Two of these hold the syringes down on a laboratory pump, one for each barrel, which makes 2,000 a year. Each turns and lifts with a vertical post, whose axis is the datum; the post's 5.95 mm shoulder carries the arm, and a 7.5 mm long M4 stud above it takes a knob, 20 mm across on a 12 mm neck, that needs at least 4 mm of thread. The barrel's centre line runs 19 mm from the post, and its top stands 0.7 to 26 mm above the block that the arm otherwise rests on. A spring pulls the post down with 5 to 11 N. The posts stand 74 mm apart, and both arms may point at each other.

Each arm must cross its barrel but stay short of the midpoint, 37 mm from the post. It reaches 34 mm: 15 mm past the barrel's centre line, with 6 mm left between two arms that face each other.

The load is small. Even at the arm's tip, 28 mm from the neck's edge, 11 N bends the 20 × 3 mm section there with only about 10 MPa. So the sizes follow handling and the knob. The arm is 20 mm wide and 5 mm thick, milled from flat 6061-T6 bar, tumbled and anodised.

Round the post it is faced down to 3 mm, over a 13 mm radius that clears the knob. That leaves 4.5 mm of the stud for the knob's thread; the full 5 mm would leave only 2.5 mm.

The underside is one flat face, so any barrel touches it along a line. The hole is 4.1 mm for the M4 stud, and the free corners have 2 mm radii.

The model, in CadQuery:

```python
"""Clamp arm."""

import cadquery as cq

ARM_W, ARM_L, ARM_T, ARM_HUB_T, ARM_STEP_R, ARM_R, ARM_HOLE = 20, 34, 5, 3, 13, 2, 4.1

result = (
    cq.Workplane("XY")
    .rect(ARM_W, ARM_L)
    .extrude(ARM_T)
    .translate((0, ARM_L / 2, 0))
    .edges("|Z and >Y")
    .fillet(ARM_R)
    .union(cq.Workplane("XY").circle(ARM_W / 2).extrude(ARM_T))
    .cut(cq.Workplane("XY").circle(ARM_HOLE / 2).extrude(ARM_T))
    .cut(cq.Workplane("XY", origin=(0, 0, ARM_HUB_T)).circle(ARM_STEP_R).extrude(ARM_T))
)
```
